Wanted: the impeller of a small centrifugal pump that feeds crop spray to an atomizer, 7.5 l/min at about 1 bar. Two pumps a machine make 60,000 a year.

The datum is the casing's inlet face, with z along the axis toward the motor. The casing's chamber is 44 mm across with its floor at z = 3. Liquid enters through a 15 mm bore on the axis and leaves at the rim, at z = 10. A closed wall at z = 20 shuts the chamber; its rim reaches in to z = 14.5 and leaves 41 mm clear.

The impeller turns on a fixed 4 mm spindle by a carbon bush 6.5 mm outside and 9 mm long, which stands from z = 4.9 to 13.9 between thrust washers 8 mm across. Through the wall a magnet drags it round, with up to 0.085 N·m and 11,000 rpm. Its own ring magnet, 34 x 14 x 5 mm, must lie at z = 13 to 18.

The liquid carries fine grit past a 50 mesh strainer, and may contain solvents. The pump sometimes runs dry.

Grit and a simple mould both speak for an open impeller: six straight radial vanes under one disc, with no front shroud to clog. It is moulded in PBT-GF30, which takes up little water and so keeps its fit round bush and magnet.

The vanes are 1.8 mm thick and reach a radius of 18.7 mm. At 9,000 rpm the tips run at 17.6 m/s, and ρv² is about 3.1 bar, ample for 1 bar after losses. They end 0.7 mm above the casing's floor, clear of strained grit.

The disc is 2 mm thick. A rim behind it, 3 mm high, centres the magnet with 0.1 mm a side. The hub's 6.56 mm bore leaves a thin film for bonding the bush.

Six 2 mm holes near the hub, between the vanes, join the two sides of the disc and relieve the axial thrust. They open inside the magnet's 14 mm bore, so it doesn't cover them.

The part in CadQuery (millimetres):

```python
"""Impeller. Open, with radial vanes, balance holes, and seats for its magnet and for a carbon bush that may run dry"""

import cadquery as cq

PUMP_H = 20
SPINDLE = (4, 22)
IMPELLER_BACK, IMPELLER_MAGNET, IMPELLER_BUSH = 13, (34, 14, 5), (6.5, SPINDLE[0] + 0.06, 9)

r = IMPELLER_MAGNET[0] / 2
body = (
    cq.Workplane("XZ")
    .polyline([
        (0, 5.4), (4.5, 5.4), (4.65, IMPELLER_BACK - 2), (18.9, IMPELLER_BACK - 2), (19, IMPELLER_BACK),
        (18.8, IMPELLER_BACK + 3), (r + 0.1, IMPELLER_BACK + 3), (r + 0.1, IMPELLER_BACK), (0, IMPELLER_BACK),
    ])
    .close()
    .revolve(360, (0, 0, 0), (0, 1, 0))
)

vanes = (
    cq.Workplane(cq.Plane((0, 0, IMPELLER_BACK - 2), (1, 0, 0), (0, 0, -1)))
    .polarArray((8 + 17.8) / 2, 0, 360, 6)
    .slot2D(17.8 - 8 + 1.8, 1.8)
    .extrude(7.3, taper=1)
)
balance_holes = cq.Workplane("XY").polarArray(5.9, 30, 360, 6).circle(1).extrude(IMPELLER_BACK)
bore = cq.Workplane("XY").circle((IMPELLER_BUSH[0] + 0.06) / 2).extrude(PUMP_H)

impeller = body.union(vanes).cut(balance_holes).cut(bore)

result = impeller
```
